This axle stands still in a scooter fork and carries a motor's stator, while the wheel turns round it. Datum: wheel middle, z = 0; +z is the cable side.

- Fork: faces at z = ±36, plates 8 mm thick, slots 12 mm wide with sides facing 90° and 270°; M12 x 1.25 nuts at 40 N m, about 12 mm with washer.
- Bearings: bore 17 mm, from z = ±23 to ±30; the standing races slide on. A 0.3 mm shim and 0.05 mm play lie inside the +z race.
- Core: bore 20 mm, z = ±12.5, fitted from –z; its tongue, 3.8 mm wide, reaches in to radius 8.9 at 90°. It must not turn or shift.
- Cable: 5.5 mm, from the core's +z face at 0° out past the nut, which passes over it. Bend radius at least 16 mm; passage sealed against water with injected silicone.
- Load: 638 N per bearing, 6.4 N m from the core.
- 30,000 a year.

The nut decides the steel. The cable needs a 7 mm bore, which leaves 44.8 mm² at the thread's 10.3 mm neck. At 40 N m the nut pulls with about 16.7 kN; with torsion that makes some 425 MPa. Quenched and tempered 42CrMo4 yields at 750 MPa.

It is turned from both ends out of bar. A 22 mm collar stops the core, whose 20.06 mm seat is a press fit. A 19.8 mm pilot guides the core onto that seat, and a 4 mm keyway, open at the far shoulder, takes the tongue.

The journals are ground to 16.99 mm so that the races slide on, with 1.5 mm undercuts as run-out for the wheel. Flats 12 mm across start at z = ±36 and fill the fork slots. The 17 mm length ends at z = ±43, 1 mm inside the plates' outer faces, so that the nuts clamp the fork and not the axle. If it ended flush, at z = ±44, the washer would seat on the axle with any plate slightly under 8 mm, and the fork would stay loose.

A 6.8 mm hole at 45° leads the cable from the bore onto the core. At the tip, a notch 6 mm wide and 9 mm long lets it turn aside. A 3 mm cross hole opposite the slanted one admits the silicone.

The part in CadQuery (millimetres):

```python
"""Axle."""

from math import cos, radians, sin, tan
import cadquery as cq

LEAD_IN = 0.5
SHEETS = 50
SHEET_T = 0.5
CORE_BORE, CORE_PRESS = 20, 0.06
STACK_HALF = SHEETS * SHEET_T / 2
BEARING_ID = 17
BEARING_EDGE = 0.3
BEARING_Z = 23                                      # their inner faces
SHIM_T = 0.3
END_PLAY = 0.05
AXLE_HALF, FLAT_FROM, FLAT_TO, FLATS, FLAT_BLEND = 60, 36, 43, 12, 0.5     # the flats end 1 inside the fork's plates, so that the nuts clamp these
THREAD_D = 12
TIP_EDGE = 0.9
NECK_D, NECK_L = 10.3, 2
CABLE_BORE, NOTCH_W, NOTCH_L = 7, 6, 9
AXLE_COLLAR_D, AXLE_COLLAR_L, PILOT_D = 22, 4, 19.8
JOURNAL_D = BEARING_ID - 0.01                       # h6: the standing inner races slide on
UNDERCUT_D, UNDERCUT_L = 16.6, 1.5                  # run-out for the grinding wheel
KEYWAY_W, KEYWAY_R = 4, 8.7
EXIT_D, EXIT_ANGLE, EXIT_Z = 6.8, 45, 24.7          # slanted hole, and where it meets the axis
BORE_END, CENTRE_D = 18.5, 3                        # end of the bore, and the far end's centre hole
FILL_D = 3
FILL_Z = 20


def slope(angle):
    return tan(radians(angle))


NEAR_SHOULDER, FAR_SHOULDER = BEARING_Z - SHIM_T - END_PLAY, -BEARING_Z
EXIT_WAY = cq.Vector(sin(radians(EXIT_ANGLE)), 0, -cos(radians(EXIT_ANGLE)))


def cable_way():
    """The bore with its drill's point and chamfered mouth, the slanted hole and the sealant's fill hole."""
    bore = CABLE_BORE / 2
    way = (
        cq.Workplane("XZ")
        .polyline([(0, BORE_END - bore / slope(70)), (bore, BORE_END), (bore, AXLE_HALF - BEARING_EDGE),
                   (bore + BEARING_EDGE, AXLE_HALF), (0, AXLE_HALF)])
        .close()
        .revolve(360, (0, 0, 0), (0, 1, 0))
    )
    exit_hole = (
        cq.Workplane(cq.Plane(origin=(0, 0, EXIT_Z), xDir=(0, 1, 0), normal=EXIT_WAY))
        .circle(EXIT_D / 2)
        .extrude(AXLE_COLLAR_D)
    )
    fill_hole = cq.Workplane("YZ", origin=(0, 0, FILL_Z)).circle(FILL_D / 2).extrude(-AXLE_COLLAR_D)
    return way.union(exit_hole).union(fill_hole)


def axle_end(shoulder):
    """Half section of one end, from the bearing's shoulder out to the tip."""
    journal, thread, neck = JOURNAL_D / 2, THREAD_D / 2, NECK_D / 2
    return [(UNDERCUT_D / 2, shoulder), (UNDERCUT_D / 2, shoulder + UNDERCUT_L), (journal, shoulder + UNDERCUT_L),
            (journal, FLAT_TO - LEAD_IN), (journal - LEAD_IN, FLAT_TO), (neck, FLAT_TO), (neck, FLAT_TO + NECK_L),
            (thread, FLAT_TO + NECK_L), (thread, AXLE_HALF - TIP_EDGE), (thread - TIP_EDGE, AXLE_HALF)]


def make_axle():
    seat, collar, pilot = (CORE_BORE + CORE_PRESS) / 2, AXLE_COLLAR_D / 2, PILOT_D / 2
    far = [(r, -z) for r, z in reversed(axle_end(-FAR_SHOULDER))]
    # The core is pressed over the pilot onto a knurled seat, against the collar
    core = [(pilot - BEARING_EDGE, FAR_SHOULDER), (pilot, FAR_SHOULDER + BEARING_EDGE), (pilot, -STACK_HALF - 1), (seat, -STACK_HALF),
            (seat, STACK_HALF), (collar, STACK_HALF), (collar, STACK_HALF + AXLE_COLLAR_L), (pilot, STACK_HALF + AXLE_COLLAR_L + collar - pilot),
            (pilot, NEAR_SHOULDER - BEARING_EDGE), (pilot - BEARING_EDGE, NEAR_SHOULDER)]
    axle = (
        cq.Workplane("XZ")
        .polyline([(0, CENTRE_D / 2 / slope(30) - AXLE_HALF), (CENTRE_D / 2, -AXLE_HALF),
                   *far, *core, *axle_end(NEAR_SHOULDER), (0, AXLE_HALF)])
        .close()
        .revolve(360, (0, 0, 0), (0, 1, 0))
    )
    # Flats for the fork's slots
    middle, long = (FLAT_FROM + FLAT_TO) / 2 + 1, FLAT_TO + 2 - FLAT_FROM
    flats = (
        cq.Workplane("YZ", origin=(-BEARING_ID, 0, 0))
        .rarray(FLATS + BEARING_ID, 2 * middle, 2, 2)
        .rect(BEARING_ID, long)
        .extrude(2 * BEARING_ID)
        .edges("|X")
        .fillet(FLAT_BLEND)
    )
    notch = cq.Workplane("YZ", origin=(0, 0, AXLE_HALF)).slot2D(2 * NOTCH_L, NOTCH_W, 90).extrude(THREAD_D)
    # Keyway for the laminations' tongues
    keyway_z = (STACK_HALF - BEARING_Z - KEYWAY_W) / 2
    keyway = (
        cq.Workplane("XZ", origin=(0, KEYWAY_R, keyway_z))
        .slot2D(2 * (STACK_HALF - keyway_z) + KEYWAY_W, KEYWAY_W, 90)
        .extrude(-KEYWAY_W)
    )
    return axle.cut(flats).cut(cable_way()).cut(notch).cut(keyway)


result = make_axle()
```
